- Lies between the flat lid of a cold water tank and a steel sheet above it. It must keep moist air off the lid and steady the tank's top when someone turns the filler cap.
- Datum: front face of the case, on its centre line; x right, y rear, in plan, mm.
- Lid: about 178 x 96, centred at (0, 56), with a 23 wide nose that runs forward to y = -15, beyond the sheet, and stays bare. The gap up to the sheet is 2.0.
- The sheet starts at y = 3.6, reaches x = ±102 and turns down at y = 110. Its own slot for the neck, open at the front, is 58 wide about x = 36 and ends at y = 103.
- A filler neck, leaning 30° rearward as it goes down, crosses the gap. It measures 55.4 in x and 64 in y there, centred at (36, 69.3) under the sheet and (36, 70.5) on the lid.
- The sheet, with the pad already on it, slides forward over the neck from behind.
- Lid down to 15 °C, room to 30 °C. Quantity 1,500 a year.

The pad has to seal and push at once, so it is a soft closed-cell foam, thicker than its gap. At 3 mm in a 2 mm space it is squeezed by a third. It stays in contact despite small errors in height and presses on the tank's top.

It is flat, so it is die cut from sheet and stuck under the steel. At 186 x 104 it overlaps the lid by 4 all round except at the nose and the neck, which covers the edge where moist air would creep in, and it ends 2 short of the sheet's leg behind.

A plain hole for the neck could not be slid on from behind. The cut-out is therefore a slot, open at the front, 56 wide and ending at y = 102. The neck has 0.3 at each side. Behind, it has 0.7 at the sheet, but it leans back and presses 0.5 into the foam at the lid, which soft foam allows. In front of it the slot alone would leave a patch of lid bare. The slot's end is round, like the neck, and 6 of foam remains behind it to hold the two halves together.

That patch, 56 wide and 30 deep, would fail the need to keep moist air off the lid: at 15 °C it sweats once the air of a 30 °C room passes 40% humidity. So a second piece of the same 3 mm foam covers it, 56 wide, from y = 4 back to the neck and hollowed to fit it. It is cut from the slot's waste: one blade makes its sides and the slot's, so the two pieces meet edge to edge. The waste has its adhesive on top, so the piece is turned over and stuck on the lid before the sheet slides on. The sheet's own slot passes it with 1 at each side. No steel presses on it, so its adhesive must hold and seal it. The lid is polypropylene, on which common adhesives hold poorly, so the foam is bought with one made for such plastics.

The hollow has the neck's size at the lid. Above that the neck leans forward, up to 1.7 into the foam, and closes the joint. The piece's two horns beside the neck stop at y = 60, where they are 1.8 wide, since thinner foam would tear. Behind each horn a sliver of lid stays open, which narrows from 1.8 to 0.3 over 10. Farther back it widens again, to 1.6 where the slot's end rounds off, before the neck meets the foam. Bare lid would sweat there too, so soft butyl sealing cord is pressed into the gap on both sides of the neck, from above, once the sheet is on.

The model, in OpenSCAD:

```openscad
// Lid pad. Stuck under the splash guard (the steel sheet above the lid), which squeezes it by a third: it lags the lid and holds the tank down

$fn = 96;

SHOULDER = 288;
SLOPE = 30;
COS = cos(SLOPE);
TAN = tan(SLOPE);
FILLER = [36, 34];
NECK_D = 52;
TANK_Y = 56;
TANK_W = 180;
TANK_D = 98;
LID_PAD = 3;
GUARD_Z = 236.5;
NECK = [55.4, 64]; // the neck's section at the lid
NECK_Y = 70.5; // and its middle
FRONT_Y = TANK_Y - TANK_D / 2 - 3;
HORN_Y = 60;
CUT = 0.1; // the blade's cut, drawn open to keep the two pieces apart

// Where the axis of the filler neck passes that height.
function neck_y(z) = FILLER[1] / COS + (SHOULDER - z) * TAN;

module rounded_rectangle(w, d, r) {
    offset(r = r)
        square([w - 2 * r, d - 2 * r], center = true);
}

// Covers the lid in front of the neck. Cut from the slot's waste, turned over and stuck on the lid
module front_piece() {
    difference() {
        translate([FILLER[0] - NECK_D / 2 - 2 + CUT, FRONT_Y])
            square([NECK_D + 4 - 2 * CUT, HORN_Y - FRONT_Y]);
        translate([FILLER[0], NECK_Y])
            scale([NECK[0] / NECK[1], 1])
                circle(d = NECK[1]);
    }
}

linear_extrude(height = LID_PAD)
    front_piece();

linear_extrude(height = LID_PAD)
    difference() {
        translate([0, TANK_Y])
            rounded_rectangle(TANK_W + 6, TANK_D + 6, 6);
        translate([FILLER[0], 0])
            rounded_rectangle(NECK_D + 4, 2 * (neck_y(GUARD_Z) + 33), NECK_D / 2);
    }
```
